A row of loose plastic teeth swings on a fixed 26.9 mm shaft between two brackets. At each end of the row there is room left over, and the teeth must not wander into it, or they lose their places between the drum's fingers.

From the machine's centre plane, the row's nominal end is at 221.2 mm and the bracket's face at 237 mm. The bracket offers a flat ring round the shaft, 13.9 to 15.8 mm in radius. The tooth hubs are 15.8 mm in radius, and nuts roll over them. Side loads are only a few newtons. It lives outdoors, and we need 12,000 a year.

The space is 15.8 mm long and the load is small, so a plain loose ring does the job. It is 15.4 mm long, which leaves 0.2 mm at each end, so it never clamps the teeth.

The bore is 27.4 mm, 0.5 mm over the shaft, and the ring slides on during assembly without a fastener. The outside is 30.8 mm, just under the tooth hubs, so nuts roll over it without meeting a step up. That leaves a wall of 1.7 mm at the middle and about 1.5 mm at the ends, where 0.7° of draft thins it from both faces.

It is injection moulded in PP with the bore along the pull.

The model, in FreeCAD:

```python
"""Comb spacer, drawn about its own middle with the shaft along z.

In the machine that middle stands 229.1 mm from the centre plane.
"""

import math

import FreeCAD as App
import Part
from FreeCAD import Vector

DRAFT = 0.7
BORE = 27.4  # slips on the 26.9 mm shaft
WHEELS = 29
PITCH = 15.8
END_PLAY = 0.2
BRACKET_Z, BRACKET_W = 256, 38
SPACER_Z = (WHEELS - 1) * PITCH / 2 + END_PLAY
SPACER_R, SPACER_L = 15.4, BRACKET_Z - BRACKET_W / 2 - END_PLAY - SPACER_Z


def ring(outer_r, width, inner_r=BORE / 2):
    """A ring whose wall thins by the draft from its middle to both ends."""
    half = width / 2
    thinning = half * math.tan(math.radians(DRAFT))
    profile = Part.makePolygon(
        [
            Vector(inner_r + thinning, 0, -half),
            Vector(outer_r - thinning, 0, -half),
            Vector(outer_r, 0, 0),
            Vector(outer_r - thinning, 0, half),
            Vector(inner_r + thinning, 0, half),
            Vector(inner_r, 0, 0),
            Vector(inner_r + thinning, 0, -half),
        ]
    )
    return Part.Face(profile).revolve(Vector(0, 0, 0), Vector(0, 0, 1), 360)


spacer = ring(SPACER_R, SPACER_L)

result = spacer
Part.show(result)
```
